- Ties the front and rear arm on one side of a quadcopter, so that their propellers keep their distance.
- Datum: the bar's middle, x along it, mm.
- It lies on the flat tops of both arms, which are level. Each arm has two 3.2 holes for M3 screws: at x = 77.5 and 85, and at x = -77.5 and -85, all on y = 0.
- A strut with a 9 mm round end comes up under the middle, with one M3 screw at x = 0.
- All five screws are driven from below. Nobody can hold a loose nut on top, under the propeller.
- With one rotor at full thrust and its neighbour idle, one end rises 2.5 above the other.
- Exposed to wet grass and knocks. One shape should serve left and right.
- 6,000 a year, from a sheet-metal shop.

The bar has to be stiff lengthways yet give way when one arm rises. A thin flat strip does both. I use 1.52 mm 7075-T6, 9 mm wide.

With one end lifted 2.5 mm over the 155 mm between the inner screws, the end moment is 6EIδ/L², about 0.12 N m. At the inner hole, where 5.4 mm of metal remains, that is some 56 MPa.

Five 4.2 mm holes take M3 clinch nuts, so every thread is captive. The nuts must be the hardened stainless kind, for sheet to 90 HRB: 7075-T6 is about 87 HRB, too hard for common ones to bite. The ends swell to 9.6 mm, and a 12 mm boss surrounds the middle nut. Blends of 6 mm radius join them to the strip without a notch. The paired nuts sit 7.5 mm apart, which just clears their 6.3 mm flanges.

The shape is the same end for end, so one part fits both sides. It is routed flat, holes first and outline last.

The part in build123d (millimetres):

```python
"""Side bar."""

from build123d import *

BRACE_T = 1.52
NUT_HOLE = 4.2  # seat of an M3 clinch nut, left sharp
BAR_W, BAR_END_R, BAR_BOSS_R, BAR_BLEND_R = 9, 4.8, 6, 6
BAR_OUTER, BAR_INNER = 85, 77.5  # bolts, from the middle
BAR_STATIONS = (BAR_OUTER, BAR_INNER, 0, -BAR_INNER, -BAR_OUTER)


def sharp_corners(face):
    """The vertices at which a face's outer edge breaks."""
    wire = face.outer_wire()
    corners = []
    for vertex in wire.vertices():
        ways = [edge.tangent_at(end) for edge in wire.edges() for end in (0, 1) if (edge @ end - Vector(vertex)).length < 1e-4]
        if ways[0].cross(ways[1]).length > 0.01:
            corners.append(vertex)
    return corners


with BuildPart() as part:
    with BuildSketch() as plan:
        Rectangle(2 * BAR_INNER, BAR_W)
        Circle(BAR_BOSS_R)
        with GridLocations(BAR_OUTER + BAR_INNER, 0, 2, 1):
            SlotCenterToCenter(BAR_OUTER - BAR_INNER, 2 * BAR_END_R)
        fillet(sharp_corners(plan.face()), BAR_BLEND_R)
    extrude(amount=BRACE_T)
    with Locations(*[(along, 0) for along in BAR_STATIONS]):
        Hole(NUT_HOLE / 2)

result = part.part
```
